Two rotors of a 57 g toy quadcopter turn clockwise, seen from above, and need this propeller: 400,000 a year. The other two turn anticlockwise on the same kind of shaft and take its mirror image.

Zero is the top of a fixed collar round the shaft. The steel shaft above it is 1.5 mm across up to 2.4, then has a 1.4 mm knurl from 2.7 to its end at 6.7. A fixed dome beside it, 5.7 from the axis, reaches -0.3. The swept radius may be up to 37 and the height up to 11.

It should lift 0.14 N at 12,300 rpm for at most 0.95 mN m, and about 0.2 N at 15,400 rpm for 1.5 mN m. Users push it on and pull it off by hand, with less than 45 N, and must not be able to push it down onto the collar. It will strike walls, furniture and now and then a finger.

Polypropylene bends on impact where a stiffer plastic would snap, and it is light. Moulding gives the twisted blades directly.

Two blades sweep a radius of 33.5. With an assumed thrust coefficient of 0.14, 0.14 x 1.2 x 205² x 0.067⁴ gives 0.14 N at 12,300 rpm; a thrust stand must confirm it. Seen from above, the blade is widest, 11.7, at radius 9, where it stands at 27°. Toward the tip it flattens to 8° at radius 30. Edges are 0.45 thick, not sharp. At full speed each blade pulls with about 10 N on some 6 mm² at its root, under 2 MPa.

The hub grips the knurl only on three lands 0.4 wide, 0.1 tight on the diameter. I estimate a pull of 25 N, 7 to 39 with moulding scatter. The bore is blind: its floor meets the shaft's end and stops the hub 0.6 above the collar. A dimple on top cores out the hub.

The mirror image fits the same shaft. On the wrong rotor either one pushes down, and the craft flips at take-off. Without a mark only the blades' twist would tell the two apart, so both blades carry a raised letter A on top, 3 high and 0.15 proud, at radius 12. I ask the mirror image's designer for a B of the same size in its place. I also ask the shell's designer for the matching letter on top of each arm, 3 high and 0.15 proud, A at the clockwise rotors and B at the others, or users still can't tell which shaft takes which.

CAD program (FreeCAD, mm):

```python
"""Propeller A. Its axis is z, upward; the top of the fixed collar lies at z = 25.6."""

import math
import FreeCAD as App
import Part
from FreeCAD import Vector

KNURL_BITE = 0.1
PROP_LANDS, PROP_LAND_W = 3, 0.4  # a propeller's bore grips the knurl only on these, so it goes on and off with some 25 N
SNUG = 0.05
SHAFT_D = 1.5
SHAFT_Z = (6.5, 32.3)
PROP_SEAT_D, PROP_SEAT_Z = 1.4, 28.3  # the shaft's upper knurl: diameter, and height where it starts
HUB_D, HUB_Z, DIMPLE_D, DIMPLE_DEEP = 5.2, (26.2, 34.5), 2.8, 1.2
CAMBER, AEROFOIL = 0.04, [(0, 0.45), (0.05, 0.76), (0.15, 0.88), (0.4, 0.92), (0.7, 0.85), (0.94, 0.74), (1, 0.45)]  # share of the chord, thickness
BLADE = [(1.2, 1.4, 33.2, 1.4, 27.8), (5, 3.8, 33, 5, 27.1), (9, 5.2, 32.8, 6.5, 26.9), (16, 4.5, 32.3, 5.7, 27.8), (24, 3.4, 31.7, 4.8, 29.4), (30, 3, 31.3, 4.3, 30.3), (32.3, 2.8, 31.1, 3, 30.5), (33.4, 2, 31, 0.7, 30.8)]
LETTER_R, LETTER_RISE = 12, 0.17  # the letter's middle; its rise along z, which leaves it 0.15 proud of the sloping blade


def between(rows, x):
    """The row at x, on curves that pass through the given rows and never overshoot them."""
    rates = [[(v - u) / (b[0] - a[0]) for u, v in zip(a, b)] for a, b in zip(rows, rows[1:])]
    slopes = [rates[0], *([2 * p * q / (p + q) if p * q > 0 else 0 for p, q in zip(a, b)] for a, b in zip(rates, rates[1:])), rates[-1]]
    k = min(max(sum(row[0] <= x for row in rows) - 1, 0), len(rows) - 2)
    step = rows[k + 1][0] - rows[k][0]
    t = (x - rows[k][0]) / step
    return [(1 - t) ** 2 * ((1 + 2 * t) * a + t * step * p) + t * t * ((3 - 2 * t) * b + (t - 1) * step * q) for a, b, p, q in zip(rows[k], rows[k + 1], slopes[k], slopes[k + 1])]


def stations(start, end, count):
    """Places for a loft's sections, closer toward its ends."""
    steps = [k / (count - 1) for k in range(count)]
    return [start + (end - start) * (t + (1 - math.cos(math.pi * t)) / 2) / 2 for t in steps]


def blade_point(radius, share, hand):
    """On the camber line, that share of the chord behind the leading edge. Hand 1 turns anticlockwise."""
    _, ahead, lead_z, behind, trail_z = between(BLADE, radius)
    chord = ahead + behind
    return Vector(radius, hand * (ahead - share * chord), lead_z + (trail_z - lead_z) * share + 4 * CAMBER * chord * share * (1 - share))


def spline(points, parameters):
    curve = Part.BSplineCurve()
    curve.interpolate(Points=points, Parameters=parameters)
    return curve.toShape()


def blade(hand):
    sections, shares = [], [float(share) for share, _ in AEROFOIL]
    for radius in stations(BLADE[0][0], BLADE[-1][0], 20):
        _, ahead, lead_z, behind, trail_z = between(BLADE, radius)
        steep = math.hypot(1, (lead_z - trail_z) / (ahead + behind))
        top, bottom = ([blade_point(radius, share, hand) + Vector(0, 0, side * thick * steep / 2) for share, thick in AEROFOIL] for side in (1, -1))
        sections.append(Part.Wire([spline(top, shares), Part.makeLine(top[-1], bottom[-1]), spline(bottom, shares), Part.makeLine(bottom[0], top[0])]))
    return Part.makeLoft(sections, True, False, False, 8)


def letter_prism(points):
    corners = [Vector(LETTER_R + x, y, HUB_Z[0]) for x, y in points]
    return Part.Face(Part.makePolygon(corners + corners[:1])).extrude(Vector(0, 0, HUB_Z[1] - HUB_Z[0]))


hand = -1
prop_blade = blade(hand)

# a raised A, its top toward the tip, tells this propeller from its mirror image
letter = letter_prism([(-1.5, -1.4), (1.5, -0.3), (1.5, 0.3), (-1.5, 1.4), (-1.5, 0.85), (-0.8, 0.59), (-0.8, -0.59), (-1.5, -0.85)])
letter = letter.cut(letter_prism([(-0.3, -0.41), (0.8, 0), (-0.3, 0.41)]))
letter = letter.common(prop_blade.translated(Vector(0, 0, LETTER_RISE)))

hub = Part.makeCone(HUB_D / 2, HUB_D / 2 - 0.08, HUB_Z[1] - HUB_Z[0], Vector(0, 0, HUB_Z[0]))
hub = hub.makeFillet(0.6, [e for e in hub.Edges if e.CenterOfMass.z > HUB_Z[1] - 0.01])
blades = [prop_blade.rotated(Vector(0, 0, 0), Vector(0, 0, 1), angle) for angle in (0, 180)]
letters = [letter.rotated(Vector(0, 0, 0), Vector(0, 0, 1), angle) for angle in (0, 180)]
prop = hub.fuse(blades).removeSplitter()
prop = prop.fuse(letters).removeSplitter()

prop = prop.cut(Part.makeCone(DIMPLE_D / 2 - 0.2, DIMPLE_D / 2, DIMPLE_DEEP, Vector(0, 0, HUB_Z[1] - DIMPLE_DEEP)))

# the bore's mouth, its pilot and the lead-in to its lands
pilot, bore = SHAFT_D / 2 + SNUG, (PROP_SEAT_D - KNURL_BITE) / 2
prop = prop.cut(Part.makeCone(pilot + 0.3, pilot, 0.4, Vector(0, 0, HUB_Z[0])))
prop = prop.cut(Part.makeCylinder(pilot, PROP_SEAT_Z - HUB_Z[0] - 0.4, Vector(0, 0, HUB_Z[0] + 0.4)))
prop = prop.cut(Part.makeCone(pilot, bore - SNUG, 0.5, Vector(0, 0, PROP_SEAT_Z)))

# a blind seat: its floor stops the hub clear of the collar
seat_h = SHAFT_Z[1] - PROP_SEAT_Z
seat = Part.makeCylinder(PROP_SEAT_D / 2 + SNUG, seat_h, Vector(0, 0, PROP_SEAT_Z))
land = Part.makeBox(PROP_LAND_W, PROP_LAND_W, seat_h, Vector(bore - PROP_LAND_W / 2, -PROP_LAND_W / 2, PROP_SEAT_Z))
for k in range(PROP_LANDS):
    seat = seat.cut(land.rotated(Vector(0, 0, 0), Vector(0, 0, 1), k * 360 / PROP_LANDS))
seat = seat.fuse(Part.makeCylinder(bore, seat_h, Vector(0, 0, PROP_SEAT_Z))).removeSplitter()
prop = prop.cut(seat).removeSplitter()

result = prop
Part.show(result)
```
